- Drives one rotor of a toy drone from a small brushed motor, slowing it 2.36 times.
- Datum: the motor's front face, z up along its shaft.
- Shaft: 1.0 mm, ends at z 4.2. Six knurl ridges, 1.09 mm over the crests, from z 1.6 to 3.9.
- Rotor gear: nylon, 26 teeth, module 0.3, 20°, profile shift −0.25, teeth thinned by 0.08 mm, tips 8.25 mm, z 1.8 to 3.8, with 0.2 mm of float up and 0.15 down. Centres 5.55 mm, possibly 0.1 closer.
- With the pinion on, the motor goes up through a 4.8 mm hole. The gear is lowered into mesh later; a replacement motor comes up to a gear already in place.
- Motor torque 0.9 mN m, 3.3 mN m if blocked; 43,700 rpm.
- No lubrication; dust can enter.
- 400,000 a year.

Centres of 5.55 mm at module 0.3 make 37 teeth together, so 11 are left for the pinion. It runs dry against nylon at 7.6 m/s on the pitch line; acetal slides well there, and 400,000 a year pay for a mould.

A shift of +0.25 matches the gear's −0.25 and keeps the gear's tips from digging into the pinion's roots. The tips are then 4.05 mm across and pass the 4.8 mm hole. The teeth are thinned by 0.04 mm and the gear's by 0.08 mm. Centres 0.1 mm close take 0.07 mm of that 0.12 mm, and 0.1 mm of the 0.13 mm at the roots, so the teeth still run free.

The pinion is 2.9 mm long, from z 1.3 to the shaft's end, so it reaches past the gear through its float, and a flat punch sets its height. In flight the gear is lifted, and full teeth meet 1.8 mm of its 2 mm. The teeth taper over 0.4 mm at the top, where the two meet whichever is moved. They end 3.05 mm across, and the gear's tips reach 0.1 mm past that, or 0.2 mm with the centres close, so a tooth can still land on a flat end: turn the gear a little as they meet, before it is pressed onto its shaft. A replacement motor is already tight in its cup's ribs when they meet, about 2.5 mm short of its seat: press it slowly from there and keep the gear turning until the teeth are in. The lower end is the same, so the pinion can be pressed on either way up. The bore is 0.99 mm with a lead-in at each end; the knurl bites into it, with 0.8 mm of wall to the tooth roots.

The part in FreeCAD (millimetres):

```python
"""Pinion."""

import math
import FreeCAD as App
import Part
from FreeCAD import Vector

MODULE = 0.3
PINION_TEETH = 11
SHIFT = 0.25
PINION_BACKLASH = 0.04
DEDENDUM = 1.45
PINION_Z = (24.3, 27.2)
TOOTH_LEAD = 0.4
MOTOR_SHAFT_D = 1
PINION_PRESS = 0.01
LEAD_IN = 0.3


def tan(angle):
    return math.tan(math.radians(angle))


def polar(r, angle, z):
    return Vector(r * math.cos(math.radians(angle)), r * math.sin(math.radians(angle)), z)


def turned(profile):
    """A profile of (radius, height) swept about Z."""
    parts = []
    for (r0, z0), (r1, z1) in zip(profile, profile[1:]):
        if r0 == r1:
            parts.append(Part.makeCylinder(r0, z1 - z0, Vector(0, 0, z0)))
        else:
            parts.append(Part.makeCone(r0, r1, z1 - z0, Vector(0, 0, z0)))
    return parts[0].multiFuse(parts[1:])


def bore(d, z0, z1):
    """A seat on the Z axis, with a lead-in at both ends."""
    r, mouth = d / 2, (d + LEAD_IN) / 2
    return turned([(mouth, z0), (r, z0 + LEAD_IN), (r, z1 - LEAD_IN), (mouth, z1)])


def teeth(count, shift, backlash, z):
    """Involute teeth of 20 degrees, one of them on +X."""
    pitch_r = MODULE * count / 2
    base_r, tip_r, root_r = pitch_r * math.cos(math.radians(20)), pitch_r + MODULE * (1 + shift), pitch_r - MODULE * (DEDENDUM - shift)
    half = (MODULE * (math.pi / 2 + 2 * shift * tan(20)) - backlash) / (2 * pitch_r)

    def involute(r):
        pressure = math.acos(min(base_r / r, 1))
        return math.tan(pressure) - pressure

    def spline(points):
        curve = Part.BSplineCurve()
        curve.interpolate(points)
        return curve.toShape()

    flank = [(r, math.degrees(half + involute(pitch_r) - involute(r))) for r in (root_r + (tip_r - root_r) * f for f in (0, 0.3, 0.55, 0.8, 1))]
    edges = []
    for k in range(count):
        at, gap = 360 * k / count, 180 / count
        edges.append(spline([polar(r, at - a, z) for r, a in flank]))
        edges.append(Part.Arc(*[polar(tip_r, at + s * flank[-1][1], z) for s in (-1, 0, 1)]).toShape())
        edges.append(spline([polar(r, at + a, z) for r, a in reversed(flank)]))
        edges.append(Part.Arc(*[polar(root_r, at + gap + s * (gap - flank[0][1]), z) for s in (-1, 0, 1)]).toShape())
    return Part.Face(Part.Wire(edges))


def make_pinion():
    """The motor's front face is at z = 23. Pressed on until the punch meets the shaft's end. Its teeth taper at both ends, to ease them into the gear's gaps."""
    (z0, z1), r = PINION_Z, MODULE * (PINION_TEETH / 2 + 1 + SHIFT)
    pinion = teeth(PINION_TEETH, SHIFT, PINION_BACKLASH, z0).extrude(Vector(0, 0, z1 - z0))
    pinion = pinion.common(turned([(r - 0.5, z0), (r + 0.05, z0 + TOOTH_LEAD), (r + 0.05, z1 - TOOTH_LEAD), (r - 0.5, z1)]))
    pinion = pinion.cut(bore(MOTOR_SHAFT_D - PINION_PRESS, z0, z1))
    return pinion.removeSplitter()


result = make_pinion()
Part.show(result)
```
